A GT2 timing belt, 2 mm pitch and 6 mm wide, pulls a small stage back and forth. It lies teeth upward in a groove 0.6 deep and 6.4 wide in an aluminium plate. Your part holds it there.

The belt pulls with 20 N in normal work. If the stage jams, the motor can give 66 N at most.

The plate has two M3 threads, 14 mm apart, on either side of the belt and midway along your part. The belt is endless, and its other run passes 11.5 mm above the plate. The clamp therefore has to go in from the side, and the belt must be able to be shifted by a tooth during setting-up.

We need 500 a year.

Friction alone would let a smooth belt creep, so the clamp has a groove for each tooth. Eight full grooves at 2 mm pitch share the 66 N, about 8 N a tooth. They are 1.5 wide, 0.75 deep and 8 long, so the belt needn't be centred exactly.

The belt's web is 0.63 thick in a groove of 0.6. The clamp thus squeezes it by 0.03 and then bears on the plate, and tightening the screws hard can't crush it.

The body is a 21 x 18 x 3 block of 6061. With its screw heads it stands 6 mm high, about half of what is free under the other run. 3.4 mm holes 14 apart leave 1.4 mm to the tooth grooves.

Milling suits it: the grooves need a small cutter, and 500 a year pays for no tool. It is tumbled, because a burr would cut the belt. To shift the belt by a tooth, the screws are slackened and the clamp lifted.

CAD program (CadQuery, mm):

```python
"""Belt clamp."""

import cadquery as cq

CLEAR = {3: 3.4, 4: 4.5, 5: 5.5}
BELT_PITCH = 2
CLAMP, CLAMP_SCREWS, CLAMP_TEETH, CLAMP_GROOVE = (21, 18, 3), 14, 8, (8, 1.5, 0.75)

clamp = cq.Workplane("XY").box(*CLAMP, centered=(True, True, False)).edges("|Z").fillet(2)

# a groove for each tooth of the GT2 belt
grooves = (
    cq.Workplane("XY")
    .rarray(1, BELT_PITCH, 1, CLAMP_TEETH + 2)
    .slot2D(*CLAMP_GROOVE[:2])
    .extrude(CLAMP_GROOVE[2])
)
clamp = clamp.cut(grooves)

clamp = clamp.faces(">Z").workplane(origin=(0, 0, 0)).rarray(CLAMP_SCREWS, 1, 2, 1).hole(CLEAR[3])

result = clamp
```
